Each finger of a robot hand hinges on a housing that also holds its worm drive. Datum: middle of the hinge pin; x along the pin, y palmward, z to the fingertip.
- Hinge sleeves: 4 mm outside, flanges 4.8 x 0.4; the finger's fork is 10.8 mm inside, and its hollow turns round the nose at 15.05 mm from the pin, with edges rounded 4.4 mm.
- Worm axis parallel to z at y = -9.9. Worm 7.8 mm across; 8 mm bearings from z = -11.2 to -4.5; 4 mm sleeve, flange from z = 3.1. The motor, 10 mm across, enters from below: M9 x 0.5 nose, seat at z = -14.3.
- Gear sector and link turn between x = -2.7 and 2.7.
- A 2 mm link pin at y = -2.6, z = 4.7, on the +x side.
- Frame: face at y = -0.9, M2 screws at z = -15 and -20.5.
- The finger's flat floor, 12.4 mm from the pin, stops at 4.5° lean.
- Loads: 290 N worm thrust; 50 N backward, 37 mm above the pin.
- 4,000 yearly, greased, indoors.

Gear centres and bearing seats decide this part, so it is milled and reamed from 7075-T6. It is 10.6 mm wide, 0.1 mm clear of the fork at each side.

The worm's bore steps down from the mouth: 9, 8.5, 8, 7.8, then 4 mm. All of it can be cut from one end, which keeps motor, bearings and sleeve in line. The wall round the motor's thread is 0.8 mm; 290 N spread round a 9 mm thread loads it lightly.

A 5.6 mm slot clears sector and link by 0.1 mm and leaves 2.5 mm cheeks for the hinge sleeves and the link pin. The sleeve flanges are sunk 0.35 mm, so only 0.05 mm stands out as a thrust face.

The tail is 3.8 mm thick and ends at z = -23.5. About that end, 50 N x 60.5 mm asks some 320 N of the upper M2 screw. Two flat lands on the nose form the finger's stop.

The part in CadQuery (millimetres):

```python
"""Knuckle housing."""

import math
import cadquery as cq

OPEN = 5
SLEEVE_D = 4
DOWEL_D = 2
SIDE_PLAY = 0.1
LEAD_IN = 0.3
FLANGE_D, FLANGE_T = 4.8, 0.4  # a sleeve is pressed in up to its flange
FLANGE_SEAT_D, FLANGE_SUNK = FLANGE_D + 0.5, FLANGE_T - SIDE_PLAY / 2
HOUSING_HALF, NOSE_R, MOUTH_Z = 5.3, 14.8, -14.3
TAIL_BACK, TAIL_FACE, TAIL_END, TAIL_SCREWS = -4.7, -0.9, -23.5, (-15, -20.5)
MODULE = 0.6
TEETH = 22
SECTOR_X0 = -2.7
WORM_D = 6.6
WORM_HALF = 2.9
SECTOR_R = MODULE * TEETH / 2
WORM_Y = -SECTOR_R - WORM_D / 2
TOP_SLEEVE_Z = 3.1
LUG_ROOT = 12.4
HOME, STOP_LAND = OPEN - 0.5, (-4, -10)  # the lean at which the finger's flat floor, LUG_ROOT from the pin, meets the lands on the housing's nose, and their span in the finger's Y
ANCHOR = (5.4, -29)
LINK_X = 1.7
LINK_T = 1
SLOT_X0, SLOT_X1 = SECTOR_X0 - SIDE_PLAY, LINK_X + LINK_T + SIDE_PLAY
SLOT_FLOOR, SLOT_END, SLOT_RAMP, SLOT_R = -7.1, -8.8, 3.9, 1.6  # of the housing's slot


def sin(a):
    return math.sin(math.radians(a))


def cos(a):
    return math.cos(math.radians(a))


def polar(r, a):
    """(y, z) at an angle from Z toward the palm side."""
    return r * sin(a), r * cos(a)


def slot_section(y, z, top=18):
    """The slot's rounded section at y, from z up to the top, for a workplane in (x, z)."""
    section = cq.Sketch().rect(SLOT_X1 - SLOT_X0, top - z).vertices().fillet(SLOT_R)
    return section.moved(cq.Location(((SLOT_X0 + SLOT_X1) / 2, (z + top) / 2, -y)))


CORE_END, BORE_END, TOP_SEAT_END = MOUTH_Z + 3.5, WORM_HALF, TOP_SLEEVE_Z + 2.6

h, ceiling, seat = HOUSING_HALF, TOP_SLEEVE_Z + FLANGE_T, SLEEVE_D / 2
land = [(y * cos(HOME) + LUG_ROOT * sin(HOME), LUG_ROOT * cos(HOME) - y * sin(HOME)) for y in STOP_LAND]  # the open finger finds its zero here

# nose, worm barrel and tail
nose = (
    cq.Workplane("YZ", origin=(-h, 0, 0))
    .circle(NOSE_R)
    .extrude(2 * h)
    .edges("%CIRCLE")
    .fillet(4.5)
    .intersect(cq.Workplane("XY", origin=(0, 0, -2)).rect(40, 40).extrude(20))
)
barrel = cq.Workplane("XY", origin=(0, WORM_Y, -2)).circle(h).extrude(MOUTH_Z + 2)
tail = (
    cq.Workplane("XY", origin=(0, (WORM_Y + 4) / 2, -2))
    .rect(2 * h, 4 - WORM_Y)
    .extrude(TAIL_END + 2)
)

# side profile
profile = (
    cq.Workplane("YZ", origin=(-6, 0, 0))
    .polyline([
        (-16, MOUTH_Z), (TAIL_BACK, MOUTH_Z), (TAIL_BACK, TAIL_END), (TAIL_FACE, TAIL_END),
        (TAIL_FACE, -7), (3.3, -1.5), (3.3, 1.5), (-0.2, 7), *land, (-16, 15),
    ])
    .close()
    .extrude(12)
    .edges("|X")
    .edges(cq.selectors.BoxSelector((-7, -1.5, -8), (7, 4, 2)))
    .fillet(3)
)
housing = nose.union(barrel).union(tail).intersect(profile)

# worm bore, with the top sleeve's seat
bore = (
    cq.Workplane("XZ", origin=(0, WORM_Y, 0))
    .polyline([
        (0, MOUTH_Z), (4.5, MOUTH_Z), (4.5, MOUTH_Z + 2.7), (4.25, MOUTH_Z + 2.7),
        (4.25, CORE_END), (4, CORE_END), (4, BORE_END), (3.9, BORE_END),
        (3.9, ceiling), (seat + 0.15, ceiling), (seat, ceiling + 0.15), (seat, TOP_SEAT_END),
        (seat - 0.1, TOP_SEAT_END), (seat - 0.1, TOP_SEAT_END + 0.6), (0, TOP_SEAT_END + 0.6),
    ])
    .close()
    .revolve(360, (0, 0, 0), (0, 1, 0))
)
housing = housing.cut(bore)

# slot
ends = ((5, SLOT_END), (SLOT_FLOOR + SLOT_RAMP, SLOT_END), (SLOT_FLOOR, SLOT_END + SLOT_RAMP))
slot = cq.Workplane("XZ").placeSketch(*[slot_section(y, z) for y, z in ends]).loft(ruled=True)
housing = housing.cut(slot)

# two sleeve seats in line, with a counterbore where the sleeves' flanges are sunk
flange = h - FLANGE_SUNK
steps = [
    (flange - LEAD_IN, seat), (flange, seat + LEAD_IN),
    (flange, FLANGE_SEAT_D / 2), (h, FLANGE_SEAT_D / 2),
]
sleeve_seats = (
    cq.Workplane("XY")
    .polyline([(h, 0), (-h, 0)] + [(-x, r) for x, r in reversed(steps)] + steps)
    .close()
    .revolve(360, (0, 0, 0), (1, 0, 0))
)
housing = housing.cut(sleeve_seats)

# dowel and tail screws
dowel = cq.Workplane("YZ").moveTo(*polar(*ANCHOR)).circle(DOWEL_D / 2).extrude(6)
screws = (
    cq.Workplane("XZ", origin=(0, TAIL_FACE, 0))
    .pushPoints([(0, z) for z in TAIL_SCREWS])
    .circle(1)
    .extrude(TAIL_FACE - TAIL_BACK)
)
housing = housing.cut(dowel).cut(screws)

result = housing
```
